At each stroke of a crimping applicator, this part pushes a strip of terminals forward by one pitch of 22 mm, then rides back over the next terminal and drops behind it.

- It swings on a 4 mm hardened pin in a fork 4 mm wide.
- With the feed fully back, the pin is 23.7 mm above the track. At the end of the push it is 18.5 mm above, having moved 22.3 mm forward.
- At the end of the push, the rear face of the conductor barrel being pushed is 29.5 mm ahead of the pin.
- The link behind that barrel is 1.8 mm wide, its upper surface 0.56 mm above the track. Guides stand 4.8 mm apart.
- A tension spring hangs from a hook 21 mm behind and 49 mm above the pin (feed back). It pulls about 1.7 N at a length of 40 mm.
- Wanted at the tip: 1 to 3 N downward. Push: about 15 N.
- Up to 120 strokes a minute, 600 parts a year.

The shape is a two-armed lever. The front arm puts the tip 25.6 mm ahead of the pin and 23.2 mm below it when the feed is back. Because the tip is both ahead and below, the push itself presses it down onto the strip, so it cannot climb out under load.

As the pin sinks during the push, the arm lies flatter and the tip gains about 4 mm on the pin. So 22.3 mm at the pin becomes 26 mm at the tip, enough to drop behind the next barrel.

The tip is a flat only 0.4 mm long. Its rear side leans 29 degrees from upright, which helps it ride up over the next terminal on the way back.

The rear arm takes the spring in a 3 mm hole, 30.5 mm behind the pin. The spring acts at about 32 mm, so the tip presses with 1.7 × 32/25.6 = 2.1 N.

The tip rubs on every terminal, so the pawl is D2 plate, 3.5 mm thick, hardened, ground and wire-cut. The bore has 0.04 mm of play.

The model, in OpenSCAD:

```openscad
// Pawl. Drawn about its pin as it hangs, with the tip on the strip behind a conductor barrel.

$fn = 96;

FIT = 0.04;
STOCK = 0.3;
WAIST = 1.8;
WAIST_R = 2;
WAIST_H = WAIST_R - sqrt(pow(WAIST_R - STOCK, 2) - pow(WAIST / 2, 2));
PIVOT_Y = 68;
PIVOT_Z = 153;
THICK = 3.5;
STRIP_Z = 37;
BACK = 17;
PAWL_AT = [5, -98];
PIN_D = 4;
TAIL_HOOK = [30.5, 9.5];
PAWL_REACH = 25.6;  // from the pin to the tip

function turned(p, a) = [p[0] * cos(a) - p[1] * sin(a), p[0] * sin(a) + p[1] * cos(a)];

function from_lever(point) = [PIVOT_Y, PIVOT_Z] + turned(point, BACK);

function xy(c) = [c[0], c[1]];
function unit(v) = v / norm(v);

// The arc of radius r that rounds corner p between its neighbours
function rounded(before, p, after, r) =
    let (
        u = unit(before - p),
        v = unit(after - p),
        half = acos(u * v) / 2,
        inward = unit(u + v),
        centre = p + inward * r / sin(half),
        middle = atan2(-inward[1], -inward[0]),
        sweep = (u[0] * v[1] - u[1] * v[0] < 0 ? 1 : -1) * (180 - 2 * half),
        steps = ceil(abs(sweep) * $fn / 360)
    )
    [for (i = [0 : steps])
        let (a = middle + sweep * (i / steps - 0.5))
        centre + r * [cos(a), sin(a)]];

// A polygon; a third number rounds that corner.
module outline(corners) {
    n = len(corners);
    polygon([
        for (i = [0 : n - 1])
            let (c = corners[i])
            each len(c) == 3
                ? rounded(xy(corners[(i + n - 1) % n]), xy(c), xy(corners[(i + 1) % n]), c[2])
                : [c]
    ]);
}

y = -PAWL_REACH;
z = STRIP_Z + WAIST_H - from_lever(PAWL_AT)[1];

rotate([90, 0, 90])
    linear_extrude(height = THICK, center = true)
        difference() {
            outline([
                [y, z],
                [y + 0.4, z],
                [y + 7, z + 12, 6],
                [0, -5.5, 12],
                [38, 6, 1.5],
                [38, 14.5, 1.5],
                [-5, 4.5, 6],
                [y - 0.7, z + 11, 4]
            ]);
            circle(d = PIN_D + FIT);
            translate(TAIL_HOOK)
                circle(d = 3);
        }
```
